This rod ties a swinging link of our cable robot to the crosshead under the springs, so that both sides of the machine open together. Each robot has four; make it 20 a year.

It connects two parallel 8 mm pins, 235 apart. That distance sets the linkage's dead centre, so all four must match. Each pin runs in a pressed-in plastic bush of 8 × 10 × 7.5 overall, with a 1 mm flange of 15. Left and right rods cross each other in planes only 8 mm apart, and must never touch. The pull is up to 410 N per rod; pushes are slight, from opening the machine by hand. The slope changes from 28° to 49° as the machine opens. It sits inside the body, out of direct rain.

The rod hardly ever pushes, so a plain flat bar does the work. I cut it by laser from 6 mm 6061-T6. The two bush seats are drilled and reamed in a jig, which keeps all the 235 mm centres alike. Tumbling takes off the burrs, and inside the body it needs no coating.

With planes 8 apart, 6 mm thickness leaves 2 between crossing rods. The bar is 12 wide: 410/72 = 6 MPa. The ends widen to a 9 mm radius, which leaves 4 mm round each 10 mm seat, or 48 mm² and 9 MPa. Strength would allow less, but the press fit needs that rim. Fillets of 10 lead the bar into its ends, and small lead-ins on both faces let the bush start straight from either side.

The part in CadQuery (millimetres):

```python
"""Toggle rod."""

import math
import cadquery as cq

LEAD_IN = 0.4
LINK_T = 6
BUSH_OD = 10
TAIL_END_R = 9
TOGGLE_L = 235
TOGGLE_W = 12

LINK_BORES = [(0, 0), (TOGGLE_L, 0)]  # H7

# where the straight sides run into the round ends
NECK_X = math.sqrt(TAIL_END_R**2 - (TOGGLE_W / 2) ** 2)

rod = (
    cq.Workplane("XY")
    .moveTo(NECK_X, TOGGLE_W / 2)
    .lineTo(TOGGLE_L - NECK_X, TOGGLE_W / 2)
    .threePointArc((TOGGLE_L + TAIL_END_R, 0), (TOGGLE_L - NECK_X, -TOGGLE_W / 2))
    .lineTo(NECK_X, -TOGGLE_W / 2)
    .threePointArc((-TAIL_END_R, 0), (NECK_X, TOGGLE_W / 2))
    .close()
    .extrude(LINK_T / 2, both=True)
    .edges("|Z")
    .fillet(10)
)

# reamed holes with a lead-in at both faces
rod = (
    rod.faces(">Z")
    .workplane(origin=(0, 0, 0))
    .pushPoints(LINK_BORES)
    .hole(BUSH_OD)
    .edges(cq.selectors.RadiusNthSelector(0))
    .chamfer(LEAD_IN)
)

result = rod
```
